Under each motor of a spraying drone hangs a small atomizer of about 125 g, on a V-shaped steel strip. The strip's two legs, 10 mm wide and 1.5 mm thick, lie against the sides of the arm, and an M4 x 10 screw goes through each.

The arm is a closed aluminium section, 72 mm across the sides with 1.2 mm walls, and nobody can reach a nut inside. Design the piece that gives both screws their thread. It lies square across the arm. The atomizer's centre of mass is about 120 mm below this line, and it must stay plumb in 2 g sideways, which is 0.29 N m. The walls must not be drawn in. An 8 mm hose drops past with its centre 14 mm from the line. The side holes are drilled to suit you. 800 a year.

A post tapped at both ends gives each screw a thread and keeps the thin walls apart. It goes in through a hole in one side wall and stands against the inside of the other, so its length is 72 - 1.2 = 70.8 mm and its outer end is flush with the arm.

At the standing end the screw squeezes the wall between post and strip, and that friction holds the atomizer upright. With about 2 kN of screw pull, a friction of 0.2 and a mean radius of 3 mm it holds 1.2 N m, against the 0.29 needed.

The post is turned from 8 mm 6061-T6, which leaves 2 mm of metal round the M4 thread and 6 mm to the hose. The threads are 10 mm deep, enough for an M4 x 10 through the strip. Chamfers of 0.4 mm help it through the hole.

The model, in build123d:

```python
"""Cross post. One side wall of the arm is squeezed between its end and the hanger, so that the atomizer stays plumb."""

from build123d import *

POST_D = 8
ARM_W = 72
ARM_WALL = 1.2
CROSS_POST_THREAD = (4, 10)
LEAD_IN = 0.4
CROSS_POST_L = ARM_W - ARM_WALL
ON_FLOOR = (Align.CENTER, Align.CENTER, Align.MIN)


def tapped_post(length, thread, depth):
    with BuildPart() as post:
        Cylinder(POST_D / 2, length, align=ON_FLOOR)
        chamfer(post.edges().filter_by(GeomType.CIRCLE), LEAD_IN)
        with Locations((0, 0, 0), (0, 0, length - depth)):
            Cylinder(thread / 2, depth, align=ON_FLOOR, mode=Mode.SUBTRACT)
    return post.part


result = tapped_post(CROSS_POST_L, *CROSS_POST_THREAD)
```
